This door closes the back of a wooden torso and keeps a coil drawer in; ten a year. Datum: the torso's centre line at the floor's top face, x to the hinge side, h up.

It shuts against the rear edges of the floor (h = -14 to 0) and the roof (h = 188 to 202). Above h = 88, side boards stand at x = ±75 and project 9 mm behind those edges; the door should lie flush with them. Below that, the torso's outline curves in through (58.5, 78.5) and (50, 61) to ±42.5 at h = 0, and the door should follow it.

Two brass hinges have their pins at x = 75, with 2 x 8 screws at x = 69, 8 mm above and below h = 110 and 166. A turn button at (-82, 137) reaches 25 mm. The knob has a 10 mm spigot. Smoke and daylight must pass behind a spiral opening in the front, about 97 mm across and centred on (4, 126). Expect a 20 N pull on the knob.

Flush with the side boards means 9 mm thick, and the hinge screws, which go in 7.2 mm, stay inside that. I rout it from plywood. The door narrows to 83 mm and has a large hole, and solid board would be weak across the grain there and could warp away from its stops.

The outline keeps 1 mm clear of the side boards, so it is 148 mm wide at the top. It laps 7 mm over both floor and roof, half of each edge, and is 202 mm high. Those laps are the stops.

A round opening of 100 mm at (4, 126) just frames the spiral in front. The knob's hole is at (-58, 100), near the free edge for leverage, with about 11 mm of wood to the edge and 12 mm to the opening. It also stays below the button, which laps 17 mm over the door. The hinge pilots are 1.3 mm and stop short of the inner face.

The model, in OpenSCAD:

```openscad
// Back door. z = 0 is its outer face, which takes the hinges.

$fn = 192;

HINGE_SCREW_L = 8;
HINGE_SCREW_PILOT = 1.3;  // 0.6 d in softwood
PILOT_EXTRA = 1;  // a pilot runs this far past its screw's tip, but only half as far in this door
DRILL_POINT = 118;
GLUE = 0.1;  // play of a glued round seat
ROOM = 150;  // inside of the torso, square in plan
ROOM_H = 188;
STEP_H = 88;  // the four walls step in at this height, to this width
WAIST = 85;
FLANK = [[58.5, 78.5], [50, 61]];  // the cove under the step
COIL_AT = [4, 126];  // middle of the spiral and of the back opening
BACK_OPENING = 100;  // in the back door
HALF = ROOM / 2;
DOOR_T = 9;  // it shuts against the edges of floor and top, and so keeps the drawer in
DOOR_GAP = 1;
DOOR_LAP = 7;
KNOB_AT = [-58, 100];
HINGE_H = [110, 166];
HINGE_T = 0.8;
HINGE_HOLES = [[6, -8], [6, 8]];
SPIGOT_D = 10;
PILOT_DEPTH = HINGE_SCREW_L - (HINGE_T + PILOT_EXTRA / 2) + PILOT_EXTRA;
ARC_STEPS = 32;
eps = 0.01;


// Middle of the circle through three points.
function arc_centre(a, b, c) =
    let (u = b - a, v = c - a, uu = u * u, vv = v * v)
    a + [uu * v[1] - vv * u[1], vv * u[0] - uu * v[0]] / (2 * cross(u, v));

// Points of the arc from a through b to c.
function arc(a, b, c) =
    let (m = arc_centre(a, b, c), r = norm(a - m),
         from = atan2(a[1] - m[1], a[0] - m[0]),
         to = atan2(c[1] - m[1], c[0] - m[0]))
    [for (i = [0 : ARC_STEPS])
        let (t = from + (to - from) * i / ARC_STEPS)
        m + r * [cos(t), sin(t)]];


// The waisted outline that all four walls of the torso share; the door's laps over floor and top.
module wall_outline(gap = 0, lap = 0) {
    side = concat(
        [[HALF, ROOM_H + lap]],
        arc([HALF, STEP_H], FLANK[0], FLANK[1]),
        [[WAIST / 2, -lap]]
    );
    offset(delta = -gap)
        polygon(concat(
            side,
            [for (i = [len(side) - 1 : -1 : 0]) [-side[i][0], side[i][1]]]
        ));
}

// A hole up from z = 0, with the drill's point at its end.
module pilot(d, depth) {
    r = d / 2;
    point = r / tan(DRILL_POINT / 2);
    rotate_extrude($fn = 48)
        polygon([[0, -eps], [r, -eps], [r, depth], [0, depth + point]]);
}


difference() {
    linear_extrude(DOOR_T)
        difference() {
            wall_outline(DOOR_GAP, DOOR_LAP + DOOR_GAP);
            translate(COIL_AT) circle(d = BACK_OPENING);
            translate(KNOB_AT) circle(d = SPIGOT_D + GLUE);
        }
    for (h = HINGE_H, p = HINGE_HOLES)
        translate([HALF - p[0], h + p[1], 0])
            pilot(HINGE_SCREW_PILOT, PILOT_DEPTH);
}
```
